The outer part of a spray boom folds up by hand for transport. This piece is the fixed half of its hinge. Datum: the hinge axis, with the boom running outward from it.

- Inboard: a tube, 14 mm outside and 12.8 mm inside, ends 22 mm from the axis. An M3 bolt, parallel to the hinge axis, crosses it at 51 mm.
- Outboard: a tongue 6 mm thick, rounded to 7.5 mm radius. A friction washer stands 0.5 mm proud on each side of it.
- The moving half has a shoulder 22 mm across, 8.05 mm from the axis when level.
- An M5 × 25 bolt with disc springs must keep 650 N on the washers. Room between its springs: 16 mm.
- Swing: 93°, from level to raised, with a firm stop at each end.
- Moment: 0.5 N m at rest, 1.5 N m in a hard landing.
- Exposed to spray. 600 a year.

Most of this piece is round, so it is turned from 7075-T6 bar, and the fork is then milled into its head. Bare, this alloy pits in spray, so the finished piece is anodised. The spigot is 12.7 mm across and 36 mm long, bored 9 mm to save weight. Where the bore ends, 2 mm short of the neck, the landing moment makes about 10 MPa.

The fork's slot is 7.06 mm wide, 0.06 more than tongue and washers. Its cheeks must close by that much before the washers feel the bolt. They are therefore slim and long: 3.5 mm thick, and 16 mm from the slot's floor to the axis. Bending each by 0.03 mm costs only about 90 N, so the springs must press with 740 N to leave the washers their 650 N. Outside they measure 14 mm, within the bolt's room.

The stops are part of the shape. The end face, 8 mm from the axis, meets the shoulder when the boom is level. A sloping top meets it at 93°. Small chamfers at the slot's mouth lead the washers in.

CAD program (CadQuery, mm):

```python
"""Boom knuckle."""

import math
import cadquery as cq


def sin(degrees):
    return math.sin(math.radians(degrees))


def cos(degrees):
    return math.cos(math.radians(degrees))


OUTWARD = (False, True, True)
EDGE = 0.3
BOND = 0.1  # play of a bonded or clamped tube, on the diameter
KEY_HOLE = 3.1
BOOM_FOLD = 93
TUBE_WALL = 0.6
BOOM_D = 14
BOOM_WALL = TUBE_WALL
KNUCKLE_D, KNUCKLE_BACK, KNUCKLE_R, KNUCKLE_W, KNUCKLE_SPIGOT, KNUCKLE_BOLT = 20, -22, 8, 14, 36, -51
KNUCKLE_FLOOR, KNUCKLE_HOLE, KNUCKLE_LEAD_IN = -16, 5.1, 0.5  # long, thin cheeks give under the bolt
KNUCKLE_BORE = (9, 34)  # in the spigot: across, deep
FRICTION_T = 1
FRICTION_SUNK = 0.5
BOOM_TONGUE_W = 6
KNUCKLE_SLOT = BOOM_TONGUE_W + 2 * (FRICTION_T - FRICTION_SUNK) + 0.06


def knuckle_blank():
    """The turned piece: spigot and head, with the proud corners broken."""
    start = KNUCKLE_BACK - KNUCKLE_SPIGOT
    spigot_r = (BOOM_D - 2 * BOOM_WALL - BOND) / 2
    head_r = KNUCKLE_D / 2
    return (
        cq.Workplane("XY")
        .polyline([
            (start, 0),
            (start, spigot_r - EDGE),
            (start + EDGE, spigot_r),
            (KNUCKLE_BACK, spigot_r),
            (KNUCKLE_BACK, head_r - EDGE),
            (KNUCKLE_BACK + EDGE, head_r),
            (KNUCKLE_R - EDGE, head_r),
            (KNUCKLE_R, head_r - EDGE),
            (KNUCKLE_R, 0),
        ])
        .close()
        .revolve(360, (0, 0, 0), (1, 0, 0))
    )


def knuckle_corner():
    """What is cut away for a rule joint: the end face stops the boom level, the sloping top stops it raised."""
    top = (KNUCKLE_R * cos(BOOM_FOLD), KNUCKLE_R * sin(BOOM_FOLD))
    heel = (top[0] - 14 * sin(BOOM_FOLD), top[1] + 14 * cos(BOOM_FOLD))
    return (
        cq.Workplane("XZ", origin=(0, KNUCKLE_D, 0))
        .moveTo(KNUCKLE_R, 0)
        .threePointArc((KNUCKLE_R * cos(BOOM_FOLD / 2), KNUCKLE_R * sin(BOOM_FOLD / 2)), top)
        .lineTo(*heel)
        .lineTo(heel[0], heel[1] + 10)
        .lineTo(20, 17)
        .lineTo(20, 0)
        .close()
        .extrude(2 * KNUCKLE_D)
        .edges(cq.selectors.NearestToPointSelector((heel[0], 0, heel[1])))
        .fillet(3.5)
    )


knuckle = knuckle_blank().faces("<X").workplane().hole(*KNUCKLE_BORE)

# slot for the tongue, and the flats outside the cheeks
floor = cq.Workplane("XY", origin=(KNUCKLE_FLOOR, 0, 0))
knuckle = knuckle.cut(floor.box(30, KNUCKLE_SLOT, 30, centered=OUTWARD))
for y in (KNUCKLE_W / 2 + 2, -KNUCKLE_W / 2 - 2):
    knuckle = knuckle.cut(floor.box(30, 4, 30, centered=OUTWARD).translate((0, y, 0)))

knuckle = knuckle.cut(knuckle_corner())

# lead-in at the mouth of the slot
knuckle = knuckle.cut(
    cq.Workplane("XY")
    .pushPoints([(KNUCKLE_R, KNUCKLE_SLOT / 2), (KNUCKLE_R, -KNUCKLE_SLOT / 2)])
    .polygon(4, 2 * KNUCKLE_LEAD_IN)
    .extrude(15, both=True)
)

for x, d in ((0, KNUCKLE_HOLE), (KNUCKLE_BOLT, KEY_HOLE)):
    knuckle = knuckle.cut(
        cq.Workplane("XZ", origin=(0, KNUCKLE_D / 2, 0)).center(x, 0).circle(d / 2).extrude(KNUCKLE_D)
    )

result = knuckle
```
